Please design the arm that holds a zero-point gauge over the robot's rolling neck.

It mounts on the fixed wrist body, on a round flat of 50 mm that faces outward, 114 mm from the roll axis. The flat's centre is the datum. The body tapers, so the flat runs out 18 mm ahead of it. Two M5 threads lie 10 mm before and behind it, along the axis.

The gauge screws into M10 × 1, pointing at the roll axis, 120 mm ahead of the datum. Its 16 mm collar must seat 25.5 mm nearer to the axis than the flat. Its foot reaches 10 mm further in, and has a thread relief of 1.5 mm under the collar.

A conical case lies between, its front part rolling: radius 78 at 103 mm ahead, 88.5 at 79, 112.5 at 46, and 113 from there to 23. The probe pushes with 10 N. Each gauge is calibrated in place, so its exact position doesn't matter, but it must not shift. It sits in the open, in a factory. Quantity: 1,500 a year.

A flat arm would put the gauge 31.5 mm too far out, so the strip is cranked. It is laser-cut from 6 mm S235, 30 mm wide, bent twice by about 33°, and then tapped. Calibration in place forgives the bending tolerance.

The foot lies on the flat and runs forward 1 mm above the case's rim. The sloping part follows the cone down, and a second flat brings the gauge's seat to the asked depth. It goes on 14 mm past the thread, enough for the 16 mm collar.

The thickness serves thread and stiffness. Six millimetres, less the gauge's relief of 1.5 mm, give M10 × 1 four and a half turns, plenty for 10 N. The probe's push lifts the arm off the flat, so it stands free from the front screw on, over 110 mm, and 10 N bend it by 10 × 110³ / (3 × 210,000 × 540) = 0.039 mm.

Two 5.5 mm holes take the M5 screws. The inner bend radius is 9 mm, one and a half thicknesses.

Bare S235 would rust in the open, so the arm is painted, with its thread and both seating faces masked.

CAD program (OpenSCAD, mm):

```openscad
// A4 cartridge holder.

$fn = 96;

GAUGE_GAP = 15;
CARTRIDGE_D = 10;  // cartridge thread
HOLDER_T = 6;
HOLDER_W = 30;

A4_HOLDER_AT = [418, 114];
A4_HOLDER_BOLTS = [[-10, 0], [10, 0]];
A4_HOLDER_BOLT_D = 5.5;
A4_GAUGE_X = 298;
A4_GAUGE_R = 73.5;
A4_GAUGE = [A4_GAUGE_X - A4_HOLDER_AT.x, 0, A4_GAUGE_R + GAUGE_GAP - A4_HOLDER_AT.y];  // on its holder
A4_HOLDER = [
    for (p = [[A4_GAUGE.x - 14, A4_GAUGE.z], [-101, A4_GAUGE.z], [-52, HOLDER_T], [18, HOLDER_T]])
        [p[0], p[1] - HOLDER_T / 2]
];

eps = 0.1;
bend_steps = 16;

function heading(a, b) = atan2(b.y - a.y, b.x - a.x);
function along(a) = [cos(a), sin(a)];
function normal(a) = [-sin(a), cos(a)];

// Points of a bend at corner p, from heading a0 to a1, at a distance "side" left of the middle line
function bend(p, a0, a1, r, side) =
    let (
        turn = sign(a1 - a0),
        centre = p - r * tan(abs(a1 - a0) / 2) * along(a0) + turn * r * normal(a0)
    )
    [for (i = [0:bend_steps])
        let (a = a0 + (a1 - a0) * i / bend_steps)
        centre + (side - turn * r) * normal(a)];

// One edge of the sheet, from end to end
function edge(line, r, side) =
    let (n = len(line))
    concat(
        [line[0] + side * normal(heading(line[0], line[1]))],
        [for (i = [1:n - 2])
            each bend(line[i], heading(line[i - 1], line[i]), heading(line[i], line[i + 1]), r, side)],
        [line[n - 1] + side * normal(heading(line[n - 2], line[n - 1]))]
    );

function reversed(points) = [for (i = [len(points) - 1:-1:0]) points[i]];

// Sheet along a middle line (x, z), bent at an inner radius of 1.5 thicknesses.
module bent_strip(line, thickness, width) {
    rotate([90, 0, 0])
        linear_extrude(width, center = true)
            polygon(concat(
                edge(line, 2 * thickness, -thickness / 2),
                reversed(edge(line, 2 * thickness, thickness / 2))
            ));
}

// A hole through the sheet, down from its top face
module bore(d, depth) {
    translate([0, 0, -depth - eps])
        cylinder(d = d, h = depth + 2 * eps);
}

difference() {
    bent_strip(A4_HOLDER, HOLDER_T, HOLDER_W);

    for (p = A4_HOLDER_BOLTS)
        translate([p.x, p.y, HOLDER_T])
            bore(A4_HOLDER_BOLT_D, HOLDER_T);

    translate(A4_GAUGE)
        bore(CARTRIDGE_D, HOLDER_T);
}
```
